An echo sounder hangs under a survey boat on this post and must be set by hand to three depths, 15 mm apart, always facing ahead. The sounder takes a 16 mm post 35 mm deep, with an M4 cross bolt athwart, 18 mm above the post's foot, and its 4 mm lead runs up inside. Above, the post slides in a sleeve 40 mm long whose lower mouth, at the shallowest setting, is 87.2 mm above the post's foot; a 4 mm plunger pin enters from astern, 30 mm above that mouth, and a stop collar 12 mm high must fit on top of the post at every setting. Fresh and salt water; a 2 kg instrument, and a 50 N knock as far as 186 mm below the sleeve; 30 a year.

The stop collar settles the length. At the deepest setting the sleeve's top is 87.2 + 40 + 30 = 157.2 mm up the post, and the collar adds 12, so 170 mm just does it.

I saw it from drawn 16 x 1 mm tube in 6061-T6 and anodise it. The 14 mm bore lets the lead pass beside the bolt. The depth holes are 4.2 mm, at 117.2, 132.2 and 147.2 mm from the foot, and go through the aft wall only. They and the bolt's hole are drilled in one jig, because the angle between them sets the sounder's heading.

The weak spot comes at the deepest setting, when the lowest depth hole lies level with the sleeve's mouth. The knock gives 50 × 0.186 = 9.3 N m there. With the hole taken out, about 123 mm³ of section modulus is left, so the stress is 76 MPa before the rise at the hole's edge, against a yield near 276.

The part in FreeCAD (millimetres):

```python
"""Sounder pole."""

import math
import FreeCAD as App
import Part
from FreeCAD import Vector

TUBE_WALL = 1
LEG_Z = 328
SOCKET_H = 23
FRAME_T = 1.2
TRAY_Z = LEG_Z - SOCKET_H / 2 - FRAME_T
ARM_D = 16
STRUT_T = 2
STRUT_LEAN = 8
STRUT_DROP = 141
POLE_L = 170
SOUNDER = (70, 158, 104)
SOUNDER_Z = 10
SOUNDER_SOCKET = 35
POLE_Z = SOUNDER_Z + SOUNDER[2] - SOUNDER_SOCKET
POLE_BOLT_Z = 18
INDEX_Z, INDEX_PITCH, INDEX_COUNT, INDEX_HOLE = 24, 15, 3, 4.2  # a plunger sets the depth and the heading


def make_tube(d, length):
    outer = Part.makeCylinder(d / 2, length)
    inner = Part.makeCylinder(d / 2 - TUBE_WALL, length)
    return outer.cut(inner)


def strut_z():
    """The height of the start of the bend in the leaning plates that carry the sleeve."""
    return TRAY_Z - 2 * STRUT_T * (1 - math.sin(math.radians(STRUT_LEAN)))


CLAMP_Z = strut_z() - STRUT_DROP * math.cos(math.radians(STRUT_LEAN))
INDEX_HOLES = [CLAMP_Z + INDEX_Z - POLE_Z + k * INDEX_PITCH for k in range(INDEX_COUNT)]  # from the pole's foot

bolt_hole = Part.makeCylinder(INDEX_HOLE / 2, 2 * ARM_D, Vector(-ARM_D, 0, POLE_BOLT_Z), Vector(1, 0, 0))
index_holes = [Part.makeCylinder(INDEX_HOLE / 2, ARM_D, Vector(0, 0, z), Vector(0, 1, 0)) for z in INDEX_HOLES]

pole = make_tube(ARM_D, POLE_L)
for hole in [bolt_hole] + index_holes:
    pole = pole.cut(hole)

result = pole
Part.show(result)
```
